An operator must see whether a chemical valve is open, without power and through a sealed window. Heights are from the top of the valve's cover.

- Indicator: red, 12 mm across at most, tapering to 11 mm at the tip. Its tip is at −0.2 mm with the valve shut and at 7.8 mm open. It must never touch the window.
- Cover: threaded hole M18 × 1.5, full thread down to about −9 mm. Round it is a recess, 22 mm across and 1.15 deep, with an O-ring 18 × 1.5.
- Space ends 30 mm above the cover.
- Acid and ammonia fumes, up to 60 °C.
- Removed with a common spanner.
- 6,000 a year.

The window has to stay clear in ammonia fumes, which attack polycarbonate, so I use PSU and mould it in a polished tool.

It is a dome 11 mm high with 2 mm of wall on top and 2.4 mm round the sides. Its ceiling is at 9 mm, 1.2 mm above the open indicator, and there is about 0.9 mm round the sides. Shut, the red tip lies just below the cover; open, almost 8 mm of it shows.

A hexagon, 24 mm across flats and 3 mm high, spans the 22 mm recess. It seats on the cover and presses the O-ring from 1.5 to 1.15 mm, a squeeze of 23 percent. Below it is 7 mm of M18 thread with a bevelled end.

CAD program (CadQuery, mm):

```python
"""Sight cap."""

import cadquery as cq
import math

DRAFT = 1
SIGHT_D = 18
SIGHT_THREAD = 7
SIGHT_H = 11
SIGHT_WALL = 2
SIGHT_AF = 24


def lean(height, angle=DRAFT):
    return height * math.tan(math.radians(angle))


r = SIGHT_D / 2
cap = (
    cq.Workplane("XZ")
    .polyline([
        (0, -SIGHT_THREAD),
        (r - 0.8, -SIGHT_THREAD),
        (r, 0.8 - SIGHT_THREAD),
        (r, 0),
        (r - lean(SIGHT_H), SIGHT_H),
        (0, SIGHT_H),
    ])
    .close()
    .revolve(360, (0, 0, 0), (0, 1, 0))
    .edges(">Z")
    .fillet(SIGHT_WALL)
)
hexagon = (
    cq.Workplane("XY")
    .polygon(6, SIGHT_AF / math.cos(math.radians(30)))
    .extrude(3, taper=DRAFT)
    .rotate((0, 0, 0), (0, 0, 1), 30)
)
bore = (
    cq.Workplane("XY", origin=(0, 0, -SIGHT_THREAD))
    .circle(r - SIGHT_WALL - 0.3)
    .extrude(SIGHT_THREAD + SIGHT_H - SIGHT_WALL, taper=DRAFT)
)

result = cap.union(hexagon).cut(bore)
```
